- Closes the drain in a model boat's foredeck. Staff pull it out, stand the boat on its nose and let the water run out.
- Neighbour: a round 8 mm hole, drilled square through ABS sheet 1.6 mm thick. Nothing else is near, above or below.
- It must stay in when the bow slams at 13 m/s, and come out with wet fingers, many times a day.
- Sun, fresh and brackish water.
- 1,500 a year.

The plug has to seal, hold and come out by hand, so one piece of EPDM does all three; it stands sun and water well.

- The neck is 8.6 mm across in the 8 mm hole, and that squeeze makes the seal.
- Below the sheet a bead swells to 9.4 mm and holds the plug in. The end then tapers to 7 mm to find the hole.
- The neck is hollow from below, about 4 mm across, so the bead can fold inward as it passes.
- A 12 mm head stops the plug on the deck.
- The knob stands 13 mm high and is undercut from 7.4 to 5.2 mm, which gives wet fingers an edge to pull on.

It is pressed in a mould that parts under the head. The rubber stretches off the undercuts at knob and bead, so no slides are needed.

The model, in CadQuery:

```python
"""Drain plug."""

import cadquery as cq

PLUG_D = 8
PLUG_KNOB = [(2.6, 13), (3.7, 11.8), (3.7, 10.4), (2.6, 8.4), (2.6, 3)]  # undercut, for wet fingers
PLUG_OUT = [*PLUG_KNOB, (3.4, 2.2), (5.4, 2), (6, 0), (PLUG_D / 2 + 0.3, 0), (PLUG_D / 2 + 0.3, -2.2), (PLUG_D / 2 + 0.7, -2.8), (PLUG_D / 2 - 0.5, -6)]
PLUG_HOLLOW = [(0, -0.5), (2, -0.5), (2.2, -6), (0, -6)]


def turned(corners):
    """A solid of revolution about Z from corners (radius, z)."""
    return cq.Workplane("XZ").polyline(corners).close().revolve(360, (0, 0, 0), (0, 1, 0))


outside = PLUG_OUT
inside = [(0, outside[-1][1]), (0, outside[0][1])]

result = turned(outside + inside).cut(turned(PLUG_HOLLOW))
```
